A robot thumb needs the block that joins it to the palm: it swings 95° on a pressed 4 mm pin between two bush flanges, with a 0.2 mm shim at each end, and carries the thumb's bending pivots. Take the swing axis and the height of the swing actuator's rod as datum: the flanges lie at -7.0 and +7.8 mm; the rod's 2.9 mm tongue turns on a pressed 3 mm pin 6.5 mm behind the axis and 3.0 mm to the left, looking forward; the thumb's 3 mm base pin lies 15.3 mm in front at -1.1 mm, between cheeks 14.6 mm apart and with a spring 8.5 mm long round its middle; and two bars, 14.6 mm apart inside, share a 3 mm pin 4.6 mm in front at +4.2 mm. In the worst case the bars pull outward with 1,610 N together while the base pin pushes back with 1,490 N; 500 a year, dry indoor use.

Four pins in two directions, close together and heavily loaded, call for one solid block. I mill it from 7075-T6; 500 a year would hardly repay a forging or casting tool.

The height is 14.3 mm. With two shims this leaves 0.1 mm of play between the flanges. The width is 14.4 mm, which clears cheeks and bars by 0.1 mm a side.

In front, an 8.7 mm fork makes room for the spring. Its arms are 2.85 mm wide, so each takes a bronze bush 2 mm long; the base pin then presses with 1,490 / (2 × 2 × 3) = 124 MPa, as a static load. At the bars' pin the block is solid, and two 4 mm bushes bring that down to 67 MPa.

Behind the swing axis a barrel of 3.5 mm radius holds the rod's pin at both ends, with a slot 3.1 mm high for the tongue, which just cuts into the swing pin's bore. Elsewhere the 4.3 mm hub leaves 2.3 mm of metal beside that bore; between it and the bars' one only 0.6 mm remains.

The model, in build123d:

```python
"""Thumb yoke. Z is the swing axis and +Y the front; the height of the swing actuator's rod is z = 36.4 (SWING_Z), not 0."""

import math
from build123d import *

PIN = 3  # pivots
BAR_PIN = 2.5
TIGHT = 0.02  # a shaft is this much larger than the hole that it is pressed into
DOWEL = 2.5  # locating pins
PIN_FIT, BAR_FIT, DOWEL_FIT = (d - TIGHT for d in (PIN, BAR_PIN, DOWEL))
LEAD_IN = 0.3
BUSH_D = 4
HUB_R = 3.5
SLOT = 3.1
SWING_POSE = 170
SWING_CRANK, SWING_CRANK_ANGLE = 7.2, 145
SWING_PIN = 4
YOKE_ENDS, YOKE_W, YOKE_HUB, YOKE_BARREL, SWING_Z = (29.7, 44), 14.4, 4.3, 3.5, 36.4
THUMB_BASE = (15.3, 35.3)  # y from the swing axis, and z
THUMB_BAR_ROOT = (4.6, 40.6)
YOKE_FORK, YOKE_FORK_ROOT = 8.7, 11  # room for the base spring


def turned(p, angle):
    c, s = math.cos(math.radians(angle)), math.sin(math.radians(angle))
    return (p[0] * c - p[1] * s, p[0] * s + p[1] * c)


def plus(p, q):
    return (p[0] + q[0], p[1] + q[1])


SWING_TURN = SWING_POSE - 270
YOKE_CRANK_PIN = turned((SWING_CRANK, 0), SWING_CRANK_ANGLE - SWING_TURN)
X = Vector(1, 0, 0)
Z = Vector(0, 0, 1)


def side(x=0):
    return Plane.YZ.offset(x)


def level(z=0):
    return Plane.XY.offset(z)


def outline(plane, corners):
    """A polygon; a third number rounds that corner."""
    with BuildSketch(plane) as sketch:
        Polygon(*[c[:2] for c in corners], align=None)
        for a, b, *radius in corners:
            if radius and radius[0]:
                fillet(sketch.vertices().sort_by_distance((a, b, 0))[0], radius[0])
    return sketch.sketch


def corners_of(a0, a1, b0, b1):
    return [(a0, b0), (a1, b0), (a1, b1), (a0, b1)]


def oblong(plane, a0, a1, b0, b1, radius=0):
    return outline(plane, [(*p, radius) for p in corners_of(a0, a1, b0, b1)])


def belt(plane, wheels):
    """The outline that runs anticlockwise round circles (a, b, radius); a negative radius is a hollow."""
    runs = []
    for (a0, b0, r0), (a1, b1, r1) in zip(wheels, wheels[1:] + wheels[:1]):
        way = math.degrees(math.atan2(b1 - b0, a1 - a0) + math.asin((r0 - r1) / math.hypot(a1 - a0, b1 - b0)))
        runs.append((plus((a0, b0), turned((0, -r0), way)), plus((a1, b1), turned((0, -r1), way)), turned((1, 0), way)))
    with BuildSketch(plane) as sketch:
        with BuildLine():
            for (start, end, way), (after, _, _) in zip(runs, runs[1:] + runs[:1]):
                Line(start, end)
                if math.dist(end, after) > 1e-6:
                    TangentArc(end, after, tangent=way)
        make_face()
    return sketch.sketch


def across(sketch, width, mode=Mode.ADD):
    extrude(sketch, amount=width / 2, both=True, mode=mode)


def spun(at, along, steps):
    """A round solid through (diameter, distance) steps along an axis."""
    points = [(0, 0, steps[0][1]), *((d / 2, 0, s) for d, s in steps if d), (0, 0, steps[-1][1])]
    points = [p for p, q in zip(points, points[1:] + points[:1]) if p != q]
    return Solid.revolve(Face(Wire.make_polygon(points)), 360, Axis.Z).moved(Plane(at, z_dir=along).location)


def turn(steps, at=(0, 0, 0), along=Z, mode=Mode.ADD):
    add(spun(at, along, steps), mode=mode)


def hole(at, along, d, depth, lead=0, far=0):
    """A hole from its mouth inward, with lead-ins at the mouth and the far end."""
    turn([(d + 2 * lead, 0), (d, lead), (d, depth - far), (d + 2 * far, depth)], at, along, Mode.SUBTRACT)


def pin_hole(at, d, width):
    hole((width / 2, *at), -X, d, width, LEAD_IN, LEAD_IN)


YOKE_SLOT = [(10, 0), (-10, -3.2)]  # floor of the slot for the swing drive's rod

(low, high), half, (cx, cy) = YOKE_ENDS, YOKE_W / 2, YOKE_CRANK_PIN
nose = THUMB_BASE[0] + 4
with BuildPart() as yoke:
    extrude(belt(level(low), [(0, 0, YOKE_HUB), (5.95, -0.6, -1.6), (half - 0.8, 1.85, 0.8), (half, nose, 0), (-half, nose, 0), (0.8 - half, 1.85, 0.8), (-6.3, -0.6, -1.6), (cx, cy, YOKE_BARREL)]), amount=high - low)
    across(belt(side(), [(-15, low, 0), (THUMB_BASE[0] - 3.5, low + 1, 1), (*THUMB_BASE, 3.9), (THUMB_BAR_ROOT[0] + 0.4, high - HUB_R, HUB_R), (-15, high, 0)]), 30, Mode.INTERSECT)
    extrude(outline(level(SWING_Z - SLOT / 2), [(-10, -15), (10, -15), *YOKE_SLOT]), amount=SLOT, mode=Mode.SUBTRACT)
    extrude(oblong(level(low), -YOKE_FORK / 2, YOKE_FORK / 2, YOKE_FORK_ROOT, nose + 5, 1.6), amount=high - low, mode=Mode.SUBTRACT)
    hole((0, 0, high), -Z, SWING_PIN - TIGHT, high - low, LEAD_IN)
    hole((cx, cy, high), -Z, PIN_FIT, high - low, LEAD_IN)
    pin_hole(THUMB_BASE, BUSH_D, YOKE_W)
    pin_hole(THUMB_BAR_ROOT, BUSH_D, YOKE_W)

result = yoke.part
```
